- Tub of a pool-cleaning robot, 30,000 a year. Chlorinated water, sand, sun.
- Datum: X forward from the rear axle, Z up from the pool floor, Y from the centre line.
- Gear shafts on both sides in bushes of 8 mm outside diameter at (69.5, 84.4) and (202.5, 84.4), idler pin 8 mm at (136, 98.8); gears start at Y 131.3.
- A closed motor block drops in from above. Its 21 mm shaft bosses lie at (17.7, 80.7) and reach Y ±126. Screws through the side walls at (58.8, 141) and (−2, 82.6) hold it, and 0.8 mm plates under their heads cover the openings round its bosses.
- The block's pump blows out through the rear wall: a flow guide, 85 mm across, on an axis through (−78, 198) that rises 30 degrees toward the tail, and a grille 124 wide.
- Filter box, 226 wide, stands at Z 42 from X 131 to 263; its inlet, underneath, spans X 215 to 261 and Y ±110.
- Brush, 103 diameter, turns at (321, 50.3). Its middle bearing screws on from below at (301, Y ±12), Z 106.
- Rubber flaps shut the intake from above, screwed on at (221.5, Y 0 and ±70), Z 42, and the drains from below, at (115, Y ±42 and ±74), Z 33. A rubber scraper screws on at (200, Y ±30 and ±90), Z 26.
- Side covers screw on at Y ±139: (−42, 122), (40, 156), (−20, 66), (246, 50), (304, 114), (242, 112).
- Upper body screws on at (298, Y ±102), Z 168, and at the sides at (−12, 172). It passes on a forward pull of 220 N.
- Water must drain when the robot is lifted.

Nearly every neighbour needs a seat at an exact place, so one moulding should carry them all. ASA stands the sun and the pool water.

The core forms the inside and two slides form the side walls, which lets the bushes' and covers' bosses stand outward. The walls are straight outside at Y 127 and drafted 0.6 degrees inside, so they taper from 3.9 mm at the floor to under 1.8 mm at their highest point.

The motor block arrives closed with its shafts sticking out. Each wall therefore has a slot, 21.4 mm wide at its round foot and open at the top.

The front is an open bay. Its roof at Z 106 clears the brush by 4 mm. Behind it a raised plinth has a 30 by 208 mm intake, and ribs with 0.5 mm of play guide the filter box over it. Two drain openings of 22 by 40 mm lie in the floor.

Tall posts take the front body screws. If the rear screws carry nothing, each post sees 110 N.

The part in build123d (millimetres):

```python
"""Chassis."""

import functools
import math
from build123d import *

WHEEL_R = 103
WHEELBASE = 272
REAR_AXLE, FRONT_AXLE = (0, WHEEL_R), (WHEELBASE, WHEEL_R)
WALL = 3
BIG_SCREW, SCREW, SMALL_SCREW = 4.2, 3.5, 2.9
MODULE = 2
RING_TEETH, PINION_TEETH, GEAR_TEETH = 90, 18, 34
SHAFT_D = 8
JOURNAL_D = 6
SIDE = Plane.XZ  # sketch x is X, sketch y is Z, and its normal points to -Y
FRONT = Plane.YZ  # sketch x is Y, sketch y is Z, and its normal points to +X
CUT, KEEP = Mode.SUBTRACT, Mode.INTERSECT
FAR = 600  # beyond every piece


def tan(degrees):
    return math.tan(math.radians(degrees))


def polar(radius, degrees, centre=(0, 0)):
    return centre[0] + radius * math.cos(math.radians(degrees)), centre[1] + radius * math.sin(math.radians(degrees))


def outline(corners, inset=0):
    """A closed outline through corners (x, y) or (x, y, radius), moved inward by inset."""
    spots = [Vector(c[0], c[1]) for c in corners]
    sense = math.copysign(1, sum(a.cross(b).Z for a, b in zip(spots, spots[1:] + spots[:1])))
    bends = []
    for k, corner in enumerate(corners):
        into, out = (spots[k] - spots[k - 1]).normalized(), (spots[(k + 1) % len(spots)] - spots[k]).normalized()
        turn = math.atan2(into.cross(out).Z, into.dot(out))
        inward = (Vector(-into.Y, into.X) + Vector(-out.Y, out.X)).normalized() * sense
        tip = spots[k] + inward * (inset / math.cos(turn / 2))
        hollow = math.copysign(1, turn * sense)
        radius = max(corner[2] - inset * hollow, 0.3) if len(corner) > 2 and corner[2] else 0
        leg = radius * math.tan(abs(turn) / 2)
        bends.append((tip - into * leg, tip + inward * (hollow * radius * (1 / math.cos(turn / 2) - 1)), tip + out * leg, radius))
    edges = []
    for (start, middle, end, radius), following in zip(bends, bends[1:] + bends[:1]):
        if radius:
            edges.append(Edge.make_three_point_arc(start, middle, end))
        if (following[0] - end).length > 1e-6:
            edges.append(Edge.make_line(end, following[0]))
    return Wire(edges)


def oblong(x0, x1, y0, y1, radius=0):
    return [(x0, y0, radius), (x1, y0, radius), (x1, y1, radius), (x0, y1, radius)]


def stack(corners, levels, plane=Plane.XY, smooth=False):
    """A loft through one outline at levels (height, inset)."""
    solid = Solid.make_loft([plane.offset(height) * outline(corners, inset) for height, inset in levels], ruled=not smooth)
    if smooth:
        return solid
    flat = lambda face: Face(Wire.make_polygon([face.position_at(u, v) for u, v in ((0, 0), (1, 0), (1, 1), (0, 1))]))
    return Solid(Shell([flat(face) if face.geom_type == GeomType.BSPLINE and face.is_planar else face for face in solid.faces()]))


def prism(corners, start, end, draft=0, inset=0, plane=Plane.XY):
    """An outline extruded from start to end; with draft it shrinks on the way."""
    if draft:
        return stack(corners, [(start, inset), (end, inset + abs(end - start) * tan(draft))], plane)
    return Solid.extrude(plane.offset(start) * Face(outline(corners, inset)), plane.z_dir * (end - start))


def slab(corners, y0=-FAR, y1=FAR, inset=0):
    """An outline in X and Z, extruded from y0 to y1."""
    return prism(corners, -y1, -y0, 0, inset, SIDE)


def under(line, lift=0, y0=-FAR, y1=FAR):
    """All that lies under a line in X and Z."""
    line = [(c[0], c[1] + lift, *c[2:]) for c in line]
    return slab([*line, (line[-1][0], -FAR), (line[0][0], -FAR)], y0, y1)


def rod(d, start, end, at=(0, 0), draft=0, plane=Plane.XY):
    """A round bar or cone: d across at start, drafted toward end."""
    base = Plane(plane.from_local_coords((*at, start)), plane.x_dir, plane.z_dir * math.copysign(1, end - start))
    length = abs(end - start)
    return Solid.make_cone(d / 2, d / 2 - length * tan(draft), length, base) if draft else Solid.make_cylinder(d / 2, length, base)


def rod_y(d, start, end, at, draft=0):
    """A round bar along Y through the point at = (X, Z)."""
    return rod(d, -start, -end, at, draft, SIDE)


def turned(corners, inset=0):
    """An outline (radius, z) revolved about Z."""
    return Solid.revolve(SIDE * Face(outline(corners, inset)), 360, Axis.Z)


def flipped(shape):
    return shape.mirror(Plane.XZ)


def pair(shape):
    return [shape, flipped(shape)]


def pilot(d, mouth, end, at=(0, 0), plane=Plane.XY, draft=0.55):
    """The cored hole for a thread-forming screw of size d, with its lead-in."""
    way = math.copysign(1, end - mouth)
    hole = turned([(0, mouth - way * 0.5), (0.5 * d, mouth - way * 0.5), (0.5 * d, mouth), (0.41 * d, mouth + way * 0.6), (0.41 * d - abs(end - mouth) * tan(draft), end), (0, end)])
    return plane * Pos(*at) * hole


def pilot_y(d, mouth, end, at):
    return pilot(d, -mouth, -end, at, SIDE)


def bore(d, start, end, at=(0, 0), plane=Plane.XY, lead=0.4):
    """A plain seat with a lead-in chamfer at start."""
    way = math.copysign(1, end - start)
    hole = turned([(0, start - way * 0.5), (d / 2 + lead, start - way * 0.5), (d / 2 + lead, start), (d / 2, start + way * lead), (d / 2, end), (0, end)])
    return plane * Pos(*at) * hole


def bore_y(d, start, end, at):
    return bore(d, -start, -end, at, SIDE)


def one(builder):
    """The finished piece: one valid solid."""
    (solid,) = builder.part.solids()
    return solid


TAIL, TAIL_BOW = [(-158, 60), (-40, 264, 26), (12, 284)], 600  # on the centre line; bowed in plan to this radius
FRONT_POSTS, POST_TOP_Z = [(298, 102), (298, -102)], 168  # body to chassis
REAR_TAB = (-12, 172)
REAR_TAB_Y = 135
OUTLET, PUMP_TILT = (-78, 198), 30  # centre of the jet on the tail, and its rise
GRILLE, GRILLE_Z = oblong(-46, 45, -62, 62, 22), (0, 8)
PUMP = Plane((OUTLET[0], 0, OUTLET[1]), (math.sin(math.radians(PUMP_TILT)), 0, math.cos(math.radians(PUMP_TILT))), (math.cos(math.radians(PUMP_TILT)), 0, -math.sin(math.radians(PUMP_TILT))))


def bowed(profile, radius, inset):
    """An end of the hull: its profile turned about an upright axis."""
    way = math.copysign(1, profile[0][0])
    axis_x = profile[0][0] - way * radius
    (x0, z0), (x1, z1) = profile[0], profile[1][:2]
    foot = (x0 - (x1 - x0) * 80 / (z1 - z0), z0 - 80)
    shoulder = (profile[-1][0] - way * 60, 330)
    face = SIDE * Face(outline([foot, *profile[1:], shoulder, (axis_x + way * 8, 330), (axis_x + way * 8, foot[1])], inset))
    axis = Axis((axis_x, 0, 0), (0, 0, 1))
    return Solid.revolve(face.rotate(axis, -86), 172, axis)


RING_OFFSET = MODULE * (RING_TEETH - PINION_TEETH) / 2
SHAFT_ANGLE, BRUSH_ANGLE, MOTOR_ANGLE = 15, 47, 184
REAR_SHAFT = polar(RING_OFFSET, -SHAFT_ANGLE, REAR_AXLE)
FRONT_SHAFT = polar(RING_OFFSET, 180 + SHAFT_ANGLE, FRONT_AXLE)
BRUSH = polar(RING_OFFSET, -BRUSH_ANGLE, FRONT_AXLE)
IDLER = polar(MODULE * GEAR_TEETH, math.degrees(math.acos((FRONT_SHAFT[0] - REAR_SHAFT[0]) / 2 / (MODULE * GEAR_TEETH))), REAR_SHAFT)
DRIVE_MOTOR = polar(MODULE * (GEAR_TEETH + PINION_TEETH) / 2, MOTOR_ANGLE, REAR_SHAFT)
CHASSIS_Y = 127
BUSH_SEAT_Y = 129.3
GEAR_Y = 131.3
END_PLAY = 0.3
IDLER_PIN, IDLER_PIN_Y = (8, 18), 126
BRUSH_HOLE = SHAFT_D + 1
SHELF_Z = 106  # roof of the brush bay
BEARING_SCREWS = [(301, 12), (301, -12)]
FLOOR_Z, SILL_Z, PLINTH_Z, BULKHEAD_X = 33, 26, 42, 313
TUB = [(-76, 260), (-67, 78, 60), (-8, FLOOR_Z, 50), (152, FLOOR_Z, 60), (188, SILL_Z, 40), (211, SILL_Z), (213, PLINTH_Z - WALL), (267.5, PLINTH_Z - WALL, 4), (268.5, 66, 40), (286, SHELF_Z, 5),
       (BULKHEAD_X, SHELF_Z, 5), (BULKHEAD_X + 3, 260)]
TUB_RIM = [(-120, 212), (-22, 230.5), (-12, 233.5), (2, 235), (22, 233.5), (62, 233.5), (124, 225), (150, 213.5), (165, 210), (182, 208.5), (200, 211), (210, 211), (229, 195.5), (296, 186.5), (322, 171), (420, 171)]
BULKHEAD, REAR_WALL_Z, BODY_GAP = [(130, 162), (121, 184)], 187, 0.15  # Y and Z of the top of the wall behind the brush bay; the rear wall's crease
CHEEK_TOP = [(354, 126, 20), (BULKHEAD_X + 4, 132)]
FLANK = [(-71.4, 260), (-72.4, REAR_WALL_Z), *TUB[1:6], (300, 19), (352, 16, 34), *CHEEK_TOP, (BULKHEAD_X + 2, 260)]  # the side walls run on as the cheeks of the brush bay
INTAKE = oblong(226.5, 256.5, -104, 104, 3)
SCRAPER_SCREWS = [(200, y) for y in (-90, -30, 30, 90)]
BASKET_GUIDES, BASKET_PLAY = (222, 252), 0.5  # ribs on the side walls lead the canister over the intake flap
FLAP_SCREWS = [(221.5, y) for y in (-70, 0, 70)]
DRAIN_Y, DRAIN, DRAIN_SCREWS = 58, oblong(82, 104, -20, 20, 4), [(115, -16), (115, 16)]
COVER_SCREWS = {"rear": [(-42, 122), (40, 156), (-20, 66)], "front": [(246, 50), (304, 114), (242, 112)]}
COVER_SEAT_Y = 139
COVER_BOSS = 9.4
BLOCK_SCREWS = [(19, 147), (-62, 123.5)]  # in the pump's frame
SEAL_BOSS = 21
CABLE_PEGS, CABLE_PEG_D = [(100, 141), (175, 141), (260, 138)], 5  # the cable lies on these, above the gears


def tub_y(z):
    """Half the width inside the tub."""
    return 123 + (z - 20) * tan(0.6)


def block_screws():
    return [(p.X, p.Z) for p in (PUMP.from_local_coords((n, 0, s)) for n, s in BLOCK_SCREWS)]


def block_slot(z):
    """Half the width of the slot in which the motor block slides in."""
    return SEAL_BOSS / 2 + 0.2 + (z - DRIVE_MOTOR[1] + SEAL_BOSS / 2) * tan(0.6)


def tub_room(play=0):
    return slab(TUB, inset=WALL + play) & prism([(-tub_y(0), 0), (tub_y(0), 0), (tub_y(300), 300), (-tub_y(300), 300)], -FAR, FAR, inset=play, plane=FRONT)


def brush_bay():
    """The room under the plinth and round the brush, open downward."""
    return slab([(TUB[5][0] - 1, 0), *TUB[5:], (420, 260), (420, 0)]) & prism([(-125, 0), (125, 0), (125 - 200 * tan(0.6), 200), (200 * tan(0.6) - 125, 200)], -FAR, FAR, plane=FRONT)


def tub_top(drop=0):
    return under(TUB_RIM, -drop) + prism([*BULKHEAD, *((-y, z) for y, z in BULKHEAD[::-1])], BULKHEAD_X - 2.5, 330, inset=drop, plane=FRONT)


def guide_way(grow=0):
    """The flow guide passes the rear wall here, and the grille stands on it."""
    r, (_, wide, _) = GUIDE_R + 2.55, GRILLE[2]
    return PUMP * (prism([(-r, -r, r - 0.1), (60, -r - 1.2), (60, r + 1.2), (-r, r, r - 0.1)], -20, 52, inset=-grow) + prism([(-12, -wide - BODY_GAP), (60, -wide - 1.1), (60, wide + 1.1), (-12, wide + BODY_GAP)], -20, GRILLE_Z[1] + BODY_GAP))


@functools.cache
def make_chassis():
    mx, low = DRIVE_MOTOR[0], DRIVE_MOTOR[1] - SEAL_BOSS / 2 - 0.1
    seats = [at for group in COVER_SCREWS.values() for at in group]
    with BuildPart() as room:
        add(tub_room())
        add([rod(15, SHELF_Z, POST_TOP_Z, at, 2.2) for at in FRONT_POSTS], mode=CUT)
        add([rod(8, SHELF_Z, SHELF_Z + 12, at, 1) for at in BEARING_SCREWS], mode=CUT)
        add([rod(6.6, FLOOR_Z, FLOOR_Z + 10, (x, side * DRAIN_Y + y), 1) for x, y in DRAIN_SCREWS for side in (1, -1)], mode=CUT)
        add([rod(6.6, SILL_Z, SILL_Z + 10, at, 1) for at in SCRAPER_SCREWS], mode=CUT)
        heel = BASKET[3][0] - BASKET_PLAY
        add(pair(slab([(heel - 6, FLOOR_Z + 1), (heel - 5, 58), (heel - 4, 58), (heel, PLINTH_Z), (heel + 8, PLINTH_Z), (heel + 8.5, FLOOR_Z + 1)]) & prism(oblong(100, 170, 106, 108.6), FLOOR_Z, 60, 0.6)), mode=CUT)  # the canister stands on these
        ramp = prism([(basket_y(z) + BASKET_PLAY, z) for z in (PLINTH_Z - 1, 80)] + [(CHASSIS_Y - 2, 114), (CHASSIS_Y - 2, PLINTH_Z - 1)], -FAR, FAR, plane=FRONT)
        add([s for x in BASKET_GUIDES for s in pair(ramp & prism(oblong(x - 1.4, x + 1.4, 100, CHASSIS_Y), PLINTH_Z - 1, 115, 0.6))], mode=CUT)
    with BuildPart() as tub:
        add(slab(FLANK, -CHASSIS_Y, CHASSIS_Y))
        add(tub_top(), mode=KEEP)
        add(bowed(TAIL, TAIL_BOW, WALL + BODY_GAP) + prism(oblong(-FAR, FAR, -FAR, FAR), 0, REAR_WALL_Z + 0.5), mode=KEEP)
        add([room.part, brush_bay()], mode=CUT)
        add([rod(9.5, SHELF_Z - 1, POST_TOP_Z - 14, at, 2) for at in FRONT_POSTS], mode=CUT)
        add([pilot(BIG_SCREW, POST_TOP_Z, POST_TOP_Z - 15, at) for at in FRONT_POSTS], mode=CUT)
        add([pilot(SCREW, SHELF_Z, SHELF_Z + 13, at) for at in BEARING_SCREWS], mode=CUT)
        add([rod(6.6, PLINTH_Z - 1, PLINTH_Z - 9, at, 1) for at in FLAP_SCREWS])
        add([pilot(SMALL_SCREW, PLINTH_Z, PLINTH_Z - 10, at) for at in FLAP_SCREWS], mode=CUT)
        add([pilot(SMALL_SCREW, FLOOR_Z, FLOOR_Z + 11, (x, side * DRAIN_Y + y)) for x, y in DRAIN_SCREWS for side in (1, -1)], mode=CUT)
        add([pilot(SMALL_SCREW, SILL_Z, SILL_Z + 11, at) for at in SCRAPER_SCREWS], mode=CUT)
        add([prism(INTAKE, PLINTH_Z - 5, PLINTH_Z + 1), *pair(Pos(0, DRAIN_Y) * prism(DRAIN, FLOOR_Z - 1, FLOOR_Z + 4))], mode=CUT)
        add(guide_way(), mode=CUT)
        with BuildPart(mode=Mode.PRIVATE) as bosses:
            add([rod_y(15, CHASSIS_Y - 1, BUSH_SEAT_Y, at, 2) for at in (REAR_SHAFT, FRONT_SHAFT)])
            add(rod_y(15, CHASSIS_Y - 1, GEAR_Y - END_PLAY, IDLER, 2))
            add([*(rod_y(COVER_BOSS, CHASSIS_Y - 1, COVER_SEAT_Y, at, 1) for at in seats), rod_y(9.4, CHASSIS_Y - 1, REAR_TAB_Y - 0.1, REAR_TAB, 1)])
        holes = [*(bore_y(JOURNAL_D + 2, BUSH_SEAT_Y, 122.5, at) for at in (REAR_SHAFT, FRONT_SHAFT)), bore_y(BRUSH_HOLE, CHASSIS_Y, 122.5, BRUSH), bore_y(IDLER_PIN[0] - 0.06, GEAR_Y - END_PLAY, IDLER_PIN_Y, IDLER),
                 *(pilot_y(BIG_SCREW, COVER_SEAT_Y, CHASSIS_Y - 0.5, at) for at in seats), pilot_y(BIG_SCREW, REAR_TAB_Y - 0.1, 123.5, REAR_TAB), *(rod_y(SCREW + 0.4, 122.5, 128, at) for at in block_screws()),
                 slab([(mx - block_slot(low), low, SEAL_BOSS / 2), (mx + block_slot(low), low, SEAL_BOSS / 2), (mx + block_slot(260), 260), (mx - block_slot(260), 260)], 122.5, 128)]
        add([s for solid in bosses.part.solids() for s in pair(solid)])
        add([rod_y(CABLE_PEG_D, 1 - CHASSIS_Y, -COVER_SEAT_Y + 1, at, 1) for at in CABLE_PEGS])
        add([s for hole in holes for s in pair(hole)], mode=CUT)
    return one(tub)


GUIDE_R = 40
CATCH_Z, CATCH = 165, 2.4  # the top of the filter box's front wall is stepped out from this height, by this much
BASKET = [(27, 260), (27.6, 210), (121, 151), (131, PLINTH_Z), (263, PLINTH_Z), (264.7, CATCH_Z), (264.7 + CATCH, CATCH_Z), (268.3, 260)]
BASKET_Y = 113
BASKET_DRAFT = 1


def basket_y(z):
    return BASKET_Y + (z - PLINTH_Z) * tan(BASKET_DRAFT)


result = make_chassis()
```
